In a robot's shoulder, a crank and the lower arm turn about one axis, side by side. A needle bearing between them steadies both, and this piece carries its inner ring.

- Datum: the crank's face toward the arm.
- Crank: 20 thick, bored to Ø56 on the axis after it has been welded. The flat back of the reducer's seat, welded to its other face, closes the bore 20 from the datum.
- Inner ring: bore Ø50, 23 wide, from 3 to 26 beyond the datum. It must not creep on its seat.
- Radial load: up to 23 kN, at the ring's middle, changing direction.
- Both diameters must run true to each other, as the bearing has little clearance.
- It stays in for the life of the crank.
- Sealed bearing, dusty hall.
- 100 a year.

A stub welded to the crank would be pulled askew by the heat. This one is pressed in after the crank is welded and bored, so its truth depends only on that bore and on its own two diameters. They are ground in one chucking.

The spigot is Ø56.06 in a Ø56 bore. The interference holds it for good without a key or screw. The bearing seat is Ø50.025, enough to keep the ring from creeping. The larger diameter runs on 3 mm past the crank, and its step is the ring's shoulder. The seat is 24 mm long, 1 more than the ring.

I turn it from C45, which grinds well. It is bored through at Ø26. The load acts 11.5 mm from the step: 23 kN × 11.5 mm = 265 N m, which is 23 MPa in the 50/26 section. So stiffness and fit, not strength, set the sizes.

CAD program (build123d, mm):

```python
"""Support stub. Ground in one chucking, and pressed into the crank once that is welded and bored."""

from build123d import *

SNUG, SHRUNK = 0.025, 0.06              # interference on the diameter: of the needle bearing's inner ring (0.03 to 0.06 of clearance stays in the bearing); of this stub in the crank
LEAD = 0.5                              # lead-in chamfer
SEAT_T = 27
SHOULDER_FACE = 110
TUBE = 120
SEAT_BACK = SHOULDER_FACE - SEAT_T
SUPPORT = (50, 72, 23)                  # NA 4910, sealed: free along its axis, where the reducers fix arm and crank
CRANK_T = 20
CRANK_Y = SEAT_BACK - CRANK_T
SUPPORT_SPIGOT = 56
SUPPORT_BORE = 26


def outline(points):
    """A plate's outline through (x, y) or (x, y, corner radius)."""
    with BuildSketch() as sketch:
        with BuildLine():
            Polyline([p[:2] for p in points], close=True)
        make_face()
        for x, y, r in (p for p in points if len(p) == 3):
            fillet(sketch.vertices().sort_by_distance((x, y, 0))[0], r)
    return facing_up(sketch.sketch)


def facing_up(sketch):
    return Sketch([face if face.normal_at().Z > 0 else -face for face in sketch.faces()])


def section(points):
    """Half section of a turned piece through (diameter, z) or (diameter, z, chamfer)."""
    at = [Vector(p[0] / 2, p[1]) for p in points]
    line = []
    for k, p in enumerate(points):
        if len(p) == 3:
            line += [at[k] + (at[j % len(at)] - at[k]).normalized() * p[2] for j in (k - 1, k + 1)]
        else:
            line.append(at[k])
    return Plane.XZ * outline([(p.X, p.Y) for p in line])


SUPPORT_COLLAR = CRANK_Y - TUBE / 2
SUPPORT_END = SUPPORT_COLLAR + SUPPORT[2] + 1
SUPPORT_ROUNDS = [(SUPPORT_SPIGOT + SHRUNK, -CRANK_T, SUPPORT_COLLAR), (SUPPORT[0] + SNUG, SUPPORT_COLLAR, SUPPORT_END)]


def support_section(stock=0):
    spigot, d = (size + stock for size, _, _ in SUPPORT_ROUNDS)
    return [(SUPPORT_BORE, -CRANK_T), (spigot, -CRANK_T, 1 + stock / 2), (spigot, SUPPORT_COLLAR, LEAD + stock / 2), (d, SUPPORT_COLLAR),
            (d, SUPPORT_END, 1 + stock / 2), (SUPPORT_BORE, SUPPORT_END)]


with BuildPart() as stub:
    revolve(section(support_section()), Axis.Z)

result = stub.part
```
